Four legs hold up a quadcopter of 250 g, and each needs a soft end that grips the floor and spares it from scratches.

- The hollow plastic leg ends in a flat of 6.4 x 5.6 mm, 1.8 mm above the ground.
- In the middle of that flat is a round hole of 2.4 mm, through a wall 2.0 mm thick. The cavity behind it is 3.4 mm wide.
- The leg is already closed when this part goes on, so it can be reached only from outside.
- It must go on by hand, without tools or glue, and stay on in flight.
- A hard landing puts 25 N on one leg.
- The line needs 400,000 a year.

Since only the outside of the leg can be reached, the part holds itself with a barb, and that calls for a material that squeezes through the hole and springs back. TPE does this and also grips the floor.

- The sole is 4.6 mm across and 1.8 mm thick, so it lies within the leg's flat and fills the height to the ground. Its lower edge is rounded by 0.6 mm.
- The stem matches the 2.4 mm hole and the 2.0 mm wall, which leaves no slack to rattle.
- The barb is 3.1 mm across. It catches 0.35 mm all round and still fits the 3.4 mm cavity. Its end tapers to 1.8 mm, to start easily in the hole.
- The mould parts along the foot's axis. Drawn endways, the barb would be an undercut.

The part in OpenSCAD (millimetres):

```openscad
// Foot.

$fn = 96;

ARM_WALL = 1.1;
FOOT_D = 4.6;
FOOT_STEM = 2.4;  // with a barb inside the leg

sole = 1.8;
stem = FOOT_STEM / 2;
barb = sole + 1.8 * ARM_WALL;

fillet_r = 0.6;
fillet_steps = 24;
lean = atan(0.1 / sole);  // of the foot's side, outwards
fillet_x = FOOT_D / 2 - 0.1 - fillet_r * (1 - sin(lean)) / cos(lean);

rotate_extrude()
    polygon(concat(
        [[0, 0]],
        [for (i = [0 : fillet_steps])
            let (a = -90 + (90 - lean) * i / fillet_steps)
            [fillet_x + fillet_r * cos(a), i == 0 ? 0 : fillet_r + fillet_r * sin(a)]],
        [
            [FOOT_D / 2, sole],
            [stem, sole],
            [stem, barb],
            [stem + 0.35, barb],
            [stem + 0.35, barb + 0.3],
            [stem - 0.3, barb + 1.5],
            [0, barb + 1.5]
        ]
    ));
```
